An upright plate closes the rear left end of a robot chassis and holds what is serviced there. It lies in x = -339 to -335; positions are y left of the centreline and z above the floor.

- Joins a rib (outer face y = 91, z = 40 to 177) and a caster shelf (z = 115 to 119, y = 91 to 206).
- The caster's moment, up to 87 N m, must reach a cross member between the ribs at z = 40 to 75.
- The battery slides out past it: side at y = 85, top at z = 200.
- M4 for the battery's bar at (108, 88); M4 for the rear panel at (108, 107) and (70, 214). The panel's points must match a moulded part.
- A pull control with a 16 mm threaded body at (103, 165), pulled with up to 300 N.
- 500 a year.

All the interfaces lie in one plane, so this is a flat laser-cut plate of 4 mm S235, welded to rib and shelf.

An arm runs out along the shelf to y = 206. It stands 4 mm below and 8 mm above the shelf, which leaves room for welds on both faces. Below the shelf the plate tapers into a foot, 8 mm wide at z = 40, that follows the rib down in line with the cross member. Without the foot the caster's moment would have to bend the rib's thin web.

At the top an ear reaches inward to y = 61 for the upper panel screw. Its lower edge is at z = 204, so the battery slides out 4 mm beneath it.

The control sits in a 16.5 mm hole. Its nut, 18 mm across flats and 20.8 mm across corners, comes within 1.6 mm of the rib, so a weld up the rib's full height to z = 177 would keep it from seating. The weld to the rib therefore stops at z = 150, 4.6 mm below the nut. The 300 N pull acts 15 mm above the weld's end and bends the plate there with 4.5 N m: 48 MPa if only a strip 35 mm wide carries it, against a yield strength of 235 MPa. The three M4 holes are drilled and tapped after welding, from a jig, because weld shrinkage would otherwise shift them against the moulded panel.

CAD program (CadQuery, mm):

```python
"""Left service plate."""

import cadquery as cq

FLOOR_Z = 36
FLOOR_T = 4
FLOOR_TOP = FLOOR_Z + FLOOR_T
RIB_Y = 88
RIB_T = 3
CASTER_H = 115
BRACKET_T = 4
BRACKET_OUT = 206
BRACKET_LIP = 177
SERVICE_OUT = 126
SERVICE_FOOT = 8
REAR_BAR_Z = 88
REAR_LUGS = ((108, 107), (70, 214))
LIP_Y = 108
BAR = (236, 20)
BATTERY = (335, 170, 120)
BATTERY_Z = 80
RELEASE_AT = (103, 165)  # the weld to the rib stops at z = 150, below the nut here
RELEASE_D = 16


def service_plate():
    """Closes the caster shelf's end, and carries the battery's bar and the rear panel; its foot leads the caster's moment into the cross member between the ribs. It lies flat, with x outward from the robot's centreline and y up from the floor."""
    inner, low, ledge = RIB_Y + RIB_T, REAR_BAR_Z - BAR[1] / 2, CASTER_H - BRACKET_T
    ear, under, top = REAR_LUGS[1][0] - 9, BATTERY_Z + BATTERY[2] + 4, REAR_LUGS[1][1] + 8
    return (
        cq.Workplane("XY")
        .polyline([(inner, FLOOR_TOP), (inner + SERVICE_FOOT, FLOOR_TOP), (LIP_Y + 12, low + 12), (LIP_Y + 32, ledge), (BRACKET_OUT, ledge), (BRACKET_OUT, ledge + 16), (SERVICE_OUT, BRACKET_LIP), (SERVICE_OUT, top), (ear, top), (ear, under), (inner, under)])
        .close()
        .extrude(BRACKET_T / 2, both=True)
        .edges("|Z")
        .fillet(3)
        .faces(">Z")
        .workplane(origin=(0, 0, 0))
        .pushPoints([*REAR_LUGS, (LIP_Y, REAR_BAR_Z)])
        .hole(2 * 2)
    )


result = (
    service_plate()
    .faces(">Z")
    .workplane(origin=(0, 0, 0))
    .pushPoints([RELEASE_AT])
    .hole(RELEASE_D + 2 * 0.25)
)
```
